In the latch of a folding drone arm, a pull link turns on this pin every time the arm is raised or dropped. Measured from one side of the lug that carries it, the lug is 16 mm wide with 5 mm H7 holes, and a 6.2 mm slot in its middle takes the link's eye, 6 mm thick with a 5.04 mm hole. The link pulls with 1.3 kN when shut. The latch lever then folds down over the lug, and its hollow leaves 3.2 mm free on each side. The pin must stay in place through vibration, yet a dealer must be able to draw it with hand tools. Rain and crop spray reach it. We need 800 a year.

Strength is easy here: the pin is cut in two planes, 1,300 N / (2 × 19.3 mm²) = 34 MPa. Wear and rust decide the material. Stainless 420 is turned, hardened and then ground on the shank, so it resists both the steel eye and the spray.

The shank is 4.96 mm, which turns freely in the 5 mm holes.

The room beside the lug decides how it is held. A head 9 mm across and only 2 mm thick stops one end. At the other, a groove 0.8 mm wide and 4 mm in diameter takes an E-clip, which a dealer can push off with a screwdriver. The groove starts 0.2 mm past the lug, so the clip goes in without scraping it. The pin ends 2.5 mm beyond the lug, and both ends stay inside the 3.2 mm that the lever leaves.

The model, in FreeCAD:

```python
"""Link pin."""

import FreeCAD as App
import Part
from FreeCAD import Vector

RUN = 0.04  # comes off every pin that turns
LUG_W = 16
LATCH_PIN = 5


def turned(profile):
    """A half section (radius, z), revolved about z."""
    points = [Vector(r, 0, z) for r, z in profile]
    face = Part.Face(Part.makePolygon(points + points[:1]))
    return face.revolve(Vector(0, 0, 0), Vector(0, 0, 1), 360)


def pin_section(d, grip, groove, head):
    """A headed pin with a groove for an E-clip just past its grip."""
    r, far = (d - RUN) / 2, -grip - 0.2
    return [(0, far - 2.3), (r - 0.5, far - 2.3), (r, far - 1.5), (r, far - 0.8), (groove / 2, far - 0.8), (groove / 2, far), (r, far), (r, 0), (head / 2, 0), (head / 2, 1.5), (head / 2 - 0.5, 2), (0, 2)]


LINK_PIN_SECTION = pin_section(LATCH_PIN, LUG_W, 4, 9)

result = turned(LINK_PIN_SECTION)
Part.show(result)
```
